Design the base plate of a 2.6 kg tabletop robot on two wheels and a rear castor. Everything stands on it. Datum: table under the axle's middle; x left, y back, z up.

- Underside at z 26.7, on the nut of the castor's M6 stem at (0, 110).
- Motor brackets on top: M3 at (±58, ±10).
- Four posts on top: M4 at (±36, 20) and (±36, 54).
- Battery drawer on top: M3 at (±24, 90).
- From below, with no room for nuts: skirt, M3 at (±14, 34); skids, M3 at (±64.5, ±6).

The skirt leaves y ±19 out to x ±75. Further back it leaves x ±48.5 at y 84, ±42 at y 108 and ±29 at y 128. The castor pushes up with 68 N at worst. The robot tips forward easily, so about 0.35 kg or more is wanted here, behind the axle. Dry indoor use; 40 a year.

Weight is wanted here, so I use mild steel, 4 mm thick. The outline follows the room in the skirt, and the plate weighs about 12,450 mm² × 4 mm × 7.85 g/cm³ = 0.39 kg.

Strength does not set the thickness. At the rear posts the castor bends the plate with 68 N × 56 mm = 3.8 N m, and the section there, 87 × 4 mm without its holes, sees about 16 MPa.

A window of 84 × 23 mm lies under the axle, where steel does nothing against tipping. It ends 7 mm short of the brackets' feet.

The plate is laser-cut flat, with no bends. The M3 holes are drilled afterwards, and those for skirt and skids are tapped straight into the 4 mm, which gives eight turns of thread and needs no nuts. Zinc plating keeps rust off.

CAD program (build123d, mm):

```python
"""Floor plate. The chassis: it carries motors, castor, drawer and standoffs, and keeps the weight low and behind the axle."""

from build123d import *

M3_CLEAR = 3.4
M4_CLEAR = 4.5
FLOOR = 4
FLOOR_Z = 26.7
DECK_Z = FLOOR_Z + FLOOR
FLOOR_OUTLINE = [(68, -17), (68, 17), (48, 17), (48, 84), (41, 108), (27, 128)]
FLOOR_WINDOW = (84, 23, 1.5)  # width, length and y: steel under the axle adds nothing to the righting moment
CASTOR_Y = 110
SKID_SCREWS = [(64.5, -6), (64.5, 6)]
STANDOFFS = [(x, y) for y in (20, 54) for x in (-36, 36)]
SKIRT_FOOT = (14, 34)
DRAWER_FOOT = (24, 90)
BRACKET_SCREWS = [(58, -10), (58, 10)]
ADD = Mode.ADD
CUT = Mode.SUBTRACT
UP = (0, 0, 1)


def several(places):
    return places if isinstance(places, list) else [places]


def rod(places, d, z0, z1, mode=ADD):
    """A boss or a hole along z of each place."""
    add([Solid.make_cylinder(d / 2, z1 - z0, Plane.XY.offset(z0)).moved(p) for p in several(places)], mode=mode)


def both_sides(half):
    """A symmetric outline from its +x half."""
    return [*half, *[(-u, v) for u, v in half[::-1] if u]]


def spots(points, z=0):
    return [Pos(x, y, z) for x, y in points]


FLOOR_HOLES = [(both_sides([*BRACKET_SCREWS, DRAWER_FOOT]), M3_CLEAR), (both_sides([SKIRT_FOOT, *SKID_SCREWS]), 3)]  # drilled; the skirt's and the skids' are tapped M3


def floor_flat():
    """The floor plate as the laser leaves it."""
    with BuildSketch() as flat:
        Polygon(*both_sides(FLOOR_OUTLINE), align=None)
        fillet(flat.vertices(), 4)
        with Locations(*STANDOFFS):
            Circle(M4_CLEAR / 2, mode=CUT)
        with Locations((0, CASTOR_Y)):
            Circle(6.5 / 2, mode=CUT)  # M6 stem
        with Locations((0, FLOOR_WINDOW[2])):
            RectangleRounded(*FLOOR_WINDOW[:2], 6, mode=CUT)
    return flat.sketch


with BuildPart() as plate:
    extrude(Pos(0, 0, FLOOR_Z) * floor_flat(), FLOOR, dir=UP)
    for places, d in FLOOR_HOLES:
        rod(spots(places), d, FLOOR_Z, DECK_Z, CUT)

result = plate.part
```
